- Carries the rear end of a low driverless carrier (bumper rail, charging port, shell posts) and comes off backward so that the battery can slide out. It bears no payload.
- Datum: vehicle centre; y runs rearward.
- It lies on the floor plate, 31 mm above the ground. Ramps leave no room for anything below that.
- M6 threads in the floor plate: (±332, 425) and (±374, 335). The two weldments may disagree by 1 mm.
- The bumper rail is welded round its edge. Its inner face is 780 wide and reaches y = 540, with an end arc of R738 and corners of R103.
- Posts, tapped M6 underneath: (±156, 491). Port bracket, M6 screws from above: (±62, 520).
- Keep clear of the battery (276 wide, to y = 497), its tray (281 wide, to y = 487), caster wheels sweeping R69.5 about (±224, 394), caster housings out to x = ±304 and as far back as y = 444, and 16 mm posts at (±348, 375).
- 600 a year.

This is a flat piece with a busy outline, so I laser-cut it from 6 mm S235, which also welds readily to the rail. Six millimetres gives the port bracket's M6 screws one diameter of thread.

The outline is what the neighbours leave. A notch 289 mm wide clears the tray by 4 mm on each side and ends at y = 501, 4 mm behind the battery. That leaves a strip 39 mm deep at the centre, enough for the bracket's two threads. The inner edge stays at least 4 mm off the casters' sweep, their housings and the posts, and two horns run forward along the sides to reach the floor plate's threads.

The four fixing holes are 9 mm for M6, so the tail can float 1.5 mm each way and take up the welding error. An M6 cap head is only 10 mm across and would hardly bear on such a hole, so each of these screws needs a thick washer under its head, 17 mm across and 3 mm thick. The posts' screws are countersunk from below, which keeps the underside flush over a ramp.

The model, in FreeCAD:

```python
"""Tail plate. It unbolts with all that stands on it, and the battery slides out behind."""

import math
import FreeCAD as App
import Part
from FreeCAD import Vector

SIDES = (1, -1)
CLEARANCE = {3: 3.4, 4: 4.5, 5: 5.5, 6: 6.6, 8: 9, 10: 11, 12: 13.5, 16: 17.5}  # ISO 273, medium
HALF_WIDTH, NOSE, NOSE_R, CORNER_R = 402, 552, 750, 115
RIM_INSET = 8
RIM_T = 4
NOSE_POSTS = [(s * 156, -491) for s in SIDES]
FLOOR_T = 6
TAIL_SCREWS = [(s * x, y) for x, y in ((332, 425), (374, 335)) for s in SIDES]
TAIL_GAP = 4
TAIL_HOLE = 9
BATTERY = (276, 296, 135)
BATTERY_Y = 349
PORT_BRACKET_Y = -506
PORT_FEET = [(s * 62, PORT_BRACKET_Y - 14) for s in SIDES]


def symmetric(points):
    """A closed outline from its half at +x."""
    return [*points, *((-x, *rest) for x, *rest in reversed(points))]


def bore(shape, diameter, z0, z1, points):
    return shape.cut([Part.makeCylinder(diameter / 2, z1 - z0, Vector(x, y, z0)) for x, y in points])


def countersink(shape, size, top, points):
    """Through holes for ISO 10642 screws, whose heads are 2.24 d across."""
    head, hole = 1.12 * size, CLEARANCE[size] / 2
    shape = bore(shape, 2 * hole, top - 20, top, points)
    return shape.cut([Part.makeCone(hole, head, head - hole, Vector(x, y, top - head + hole)) for x, y in points])


def rounded(points, radius=0):
    """A polygon with rounded corners; a third number of a point is its own radius."""
    corners = [(Vector(x, y, 0), r) for x, y, r in [(*p, radius)[:3] for p in points]]
    arcs, ends = [], []
    for i, (p, r) in enumerate(corners):
        if not r:
            ends.append((p, p))
            continue
        u = (corners[i - 1][0] - p).normalize()
        v = (corners[(i + 1) % len(corners)][0] - p).normalize()
        half = u.getAngle(v) / 2
        start, end = p + u * (r / math.tan(half)), p + v * (r / math.tan(half))
        middle = p + (u + v).normalize() * (r / math.sin(half) - r)
        arcs.append(Part.Arc(start, middle, end).toShape())
        ends.append((start, end))
    lines = [Part.makeLine(ends[i - 1][1], ends[i][0]) for i in range(len(ends))]
    return Part.Face(Part.Wire(Part.sortEdges(lines + arcs)[0]))


def outline(inset):
    """The body seen from above."""
    x = HALF_WIDTH - inset
    r = CORNER_R - inset
    nose_y = NOSE - NOSE_R
    reach = NOSE_R - CORNER_R
    # centre of the corner's arc, and where that arc meets the nose
    centre = Vector(x - r, nose_y + math.sqrt(reach**2 - (x - r) ** 2), 0)
    out = (centre - Vector(0, nose_y, 0)).normalize()
    meet = centre + out * r
    middle = centre + (out + Vector(1, 0, 0)).normalize() * r
    edges = []
    for s in SIDES:
        edges.append(Part.makeLine(Vector(s * x, -centre.y, 0), Vector(s * x, centre.y, 0)))
        edges.append(Part.Arc(Vector(-meet.x, s * meet.y, 0), Vector(0, s * (NOSE - inset), 0), Vector(meet.x, s * meet.y, 0)).toShape())
        for k in SIDES:
            edges.append(Part.Arc(Vector(k * meet.x, s * meet.y, 0), Vector(k * middle.x, s * middle.y, 0), Vector(k * x, s * centre.y, 0)).toShape())
    return Part.Face(Part.Wire(Part.sortEdges(edges)[0]))


def plate(face, thickness):
    return face.extrude(Vector(0, 0, thickness))


def end_plate():
    """Lapped on top of the floor plate, so that the body's end clears a ramp of 3 degrees. It is drawn underside up, with the vehicle's rear toward -y."""
    shape = plate(outline(RIM_INSET + RIM_T), FLOOR_T)
    shape = shape.cut(plate(rounded(symmetric([(250, -468, 20), (280, -451, 20), (308, -451, 2), (308, -388, 6), (360, -388, 4), (360, -318, 6), (HALF_WIDTH, -318), (HALF_WIDTH, NOSE)])), FLOOR_T))
    return countersink(shape, 6, FLOOR_T, NOSE_POSTS)


bay = BATTERY[0] / 2 + 2.5 + TAIL_GAP
part = end_plate()
part = part.cut(plate(rounded(symmetric([(bay, -BATTERY_Y - BATTERY[1] / 2 - TAIL_GAP, 2), (bay, 0)])), FLOOR_T))
part = bore(part, 6, 0, FLOOR_T, PORT_FEET)
part = bore(part, TAIL_HOLE, 0, FLOOR_T, [(x, -y) for x, y in TAIL_SCREWS])

result = part.removeSplitter()
Part.show(result)
```
